- Four of these hold a toaster's polished steel top down on its side panels, with nothing visible outside: 1,200,000 a year.
- Datum: y from the toaster's centre plane, z above the worktop, both as if the lug stood upright at the toaster's mid-length. In place, lug and flange sit 45 mm to either side of it and lean 2.6° with the crown, which puts them 1 mm lower.
- Above: the top's underside, a gentle crown at z = 188.5 where y = 77.5. It is plain from y = 64 to 78, and can be welded.
- Below: a side panel's flange, 0.5 mm thick, with its upper face at z = 184.5. It has a slot 7 mm long and 1 mm wide, centred on y = 77.5. The panel's inner face is at y = 82.4.
- The top is lowered from above, and the joint is closed from inside the shell.
- Load: 9 N upward, when the 1.9 kg toaster is lifted by one edge of its top.
- Warm and dry.

The joint must locate the top's height, pass a narrow slot and lock from inside. One bent strip of 0.5 mm stainless 304 does all three, and it welds readily to a steel top. It comes from a progressive die, carried by its own tab.

An 8 mm foot follows the crown's underside and takes the spot weld. From there the strip turns straight down, 12 mm wide. At the flange it narrows to a 6 mm tab, which leaves a 3 mm shoulder on each side. The shoulders stand on the flange and set the height; the tab passes through and is folded outward by 3.5 mm, short of the panel.

With the weld in the middle of the foot, 9 N acts 4 mm away: 36 Nmm on a section modulus of 0.5 mm³ is 72 MPa, well within 304.

The part in CadQuery (millimetres):

```python
"""Top lug. Its foot is welded under the top, its shoulders stand on a side's brim, and its tab goes straight down through it"""

from math import sqrt
import cadquery as cq

Z = cq.Vector(0, 0, 1)
SKIN = 0.5
CROWN_R = 1000
CROWN_Z = 192
BRIM_Z = 184.5
LUG_Y = 77.5
LUG_W = 12
LUG_FOOT = 8
TAB_W = 6
TAB_FOLD = 3.5


def crown_z(x, y, rise=0):
    """Height of the crown, or of a surface that lies by rise above it."""
    return CROWN_Z - CROWN_R + sqrt((CROWN_R + rise) ** 2 - x * x - y * y)


def bent(points, t, width, radius):
    """A strip of sheet along a centre line in YZ, half its width to each side of the plane."""
    points = [cq.Vector(*p) for p in points]
    normals = [Z.cross(b - a).normalized() for a, b in zip(points, points[1:])]
    mitres = [(a + b) * (t / 2 / (1 + a.dot(b))) for a, b in zip(normals[:1] + normals, normals + normals[-1:])]
    left = [p + m for p, m in zip(points, mitres)]
    right = [p - m for p, m in zip(points, mitres)]
    strip = cq.Workplane("YZ").polyline(left + right[::-1]).close().extrude(width / 2, both=True)
    for corner, a, b, mitre in zip(points[1:], normals, normals[1:], mitres[1:]):
        inward = mitre if a.cross(b).z > 0 else mitre * -1
        for p, r in ((corner + inward, radius), (corner - inward, radius + t)):
            strip = strip.edges("|X").edges(cq.selectors.NearestToPointSelector((0, p.x, p.y))).fillet(r)
    return strip


foot = [(y, crown_z(0, y, -1.5 * SKIN)) for y in (LUG_Y - LUG_FOOT, LUG_Y)]
lug = bent([*foot, (LUG_Y, BRIM_Z)], SKIN, LUG_W, SKIN)

# The tab leaves through the brim and is folded to +y
fold_z = BRIM_Z - 1.5 * SKIN
tab = bent([(LUG_Y, BRIM_Z + 1), (LUG_Y, fold_z), (LUG_Y + TAB_FOLD, fold_z)], SKIN, TAB_W, 0.3)

result = lug.union(tab)
```
